Pressing this piece down opens and locks an easel. The datum is the centre pin's axis where it crosses the plane of the front legs' faces.

- Two side links, 3 x 22 mm, turn on the 8 mm pin: the left one 1 to 4 mm ahead of the plane, the right one 0 to 3 mm behind it. They must stop when each rises 2 degrees outward.
- A rear link turns on a cross pin 15 mm behind the datum, level with it. Its inner face is 13.5 mm left of the middle. It pulls back with about 39 N.
- Both pins have 6 mm tails, to be riveted into this piece. A 1.6 mm washer ahead of the left link and a 1 mm one inside the rear link keep them off it.
- Folded, the rear leg, 25 mm wide and central, comes to rest 22.5 mm behind the datum.
- Folded, other fittings stand 21 mm to each side.
- Boards may rest on bolt heads 9.6 mm ahead of the plane, so stay behind those.

A hand may press with 100 N; the links are 230 mm long. 20,000 a year, indoors.

One folded sheet can hold both pins and be both stops: a face ahead of the links, a top over them, and a lug turned down from the top for the rear link.

The top's underside is 11.7 mm above the pin. That is half the link's width plus its rise over 20 mm at 2 degrees. The piece is 40 mm wide, nearly all the room there is, because the links press at its ends: 50 N x 230 / 20 = 575 N each. Where top meets face, 2.5 mm mild steel then averages about 175 MPa. The right link presses 4 mm further back than the left, so the right half alone averages about 230 MPa, and its end passes the 235 MPa yield. It may take a small set, so this needs a test.

The face's front is 8.1 mm ahead of the plane, behind the bolt heads. The top runs back to 22.5 mm, where the rear leg closes on its edge. A 2.5 mm relief parts the lug's bend from the stop.

Both pin holes are 6.2 mm, for riveted tails. A progressive die makes it in two bends; it is tumbled and powder coated.

CAD program (CadQuery, mm):

```python
"""Centre bracket. Angle over the side links, whose top stops them. Behind them the top is turned down as the rear link's lug."""

from math import asin, cos, sin
import cadquery as cq

TUBE = 25
TAIL_HOLE = 6.2
THIN = 1
WASHER = 1.6
CORNER = 2
LINK, LINK_W, LINK_T = 230, 22, 3  # hole to hole, width, thickness
PAST_CENTRE = 8  # the centre rivet stops this far below the outer pivots; play adds up to 2
BRACKET_W, BRACKET_BELOW, BRACKET_T, BRACKET_R = 40, 11, 2.5, 2
LUG_Y, LUG_FROM, LUG_BELOW = 15, 4.5, 9  # lug for the rear link: its hole, its front edge, its lower edge
BRACKET_END = 22.5  # rear edge of top and lug, on which the rear leg closes
RELIEF, FILLET = 2.5, 1.25  # notch beside the lug's bend; small corners
FACE_Y, LUG_X = -THIN - LINK_T - WASHER, -TUBE / 2  # inside of the bracket's face, outside of its lug
SAG = asin(PAST_CENTRE / LINK)
STOP_Z = (LINK_W / 2 + BRACKET_W / 2 * sin(SAG)) / cos(SAG)  # underside of the bracket's top


def bent(workplane, outside, below, end):
    """Section of bent sheet, from the outside of its leg, the leg's lower edge and the end of its top."""
    inside, bend = outside + BRACKET_T, outside + BRACKET_T + BRACKET_R
    return (
        workplane.moveTo(inside, -below)
        .lineTo(inside, STOP_Z - BRACKET_R)
        .tangentArcPoint((bend, STOP_Z), relative=False)
        .lineTo(end, STOP_Z)
        .lineTo(end, STOP_Z + BRACKET_T)
        .lineTo(bend, STOP_Z + BRACKET_T)
        .tangentArcPoint((outside, STOP_Z - BRACKET_R), relative=False)
        .lineTo(outside, -below)
        .close()
    )


half = BRACKET_T / 2
face, top, lug = FACE_Y - half, STOP_Z + half, LUG_X + half
root = LUG_X + BRACKET_T + BRACKET_R  # where the lug's bend leaves the top

bracket = bent(cq.Workplane("YZ"), FACE_Y - BRACKET_T, BRACKET_BELOW, LUG_FROM).extrude(BRACKET_W / 2, both=True)
notch = (
    cq.Workplane("XY", origin=(root + RELIEF - BRACKET_W / 2, LUG_FROM - RELIEF / 2, STOP_Z))
    .slot2D(BRACKET_W, RELIEF)
    .extrude(BRACKET_T)
)
rear = bent(cq.Workplane("XZ", origin=(0, LUG_FROM, 0)), LUG_X, LUG_BELOW, BRACKET_W / 2).extrude(
    LUG_FROM - BRACKET_END
)
bracket = bracket.cut(notch).union(rear)

corners = [(x, face, -BRACKET_BELOW) for x in (-BRACKET_W / 2, BRACKET_W / 2)]
corners += [(lug, y, -LUG_BELOW) for y in (LUG_FROM, BRACKET_END)] + [(BRACKET_W / 2, BRACKET_END, top)]
bracket = bracket.newObject(
    [bracket.edges(cq.selectors.NearestToPointSelector(corner)).val() for corner in corners]
).fillet(CORNER)
bracket = bracket.edges(
    cq.selectors.NearestToPointSelector((-BRACKET_W / 2, LUG_FROM - RELIEF, top))
).fillet(FILLET)

for plane, origin in (("XZ", (0, 0, 0)), ("YZ", (0, LUG_Y, 0))):
    bracket = bracket.cut(
        cq.Workplane(plane, origin=origin).circle(TAIL_HOLE / 2).extrude(BRACKET_W, both=True)
    )

result = bracket
```
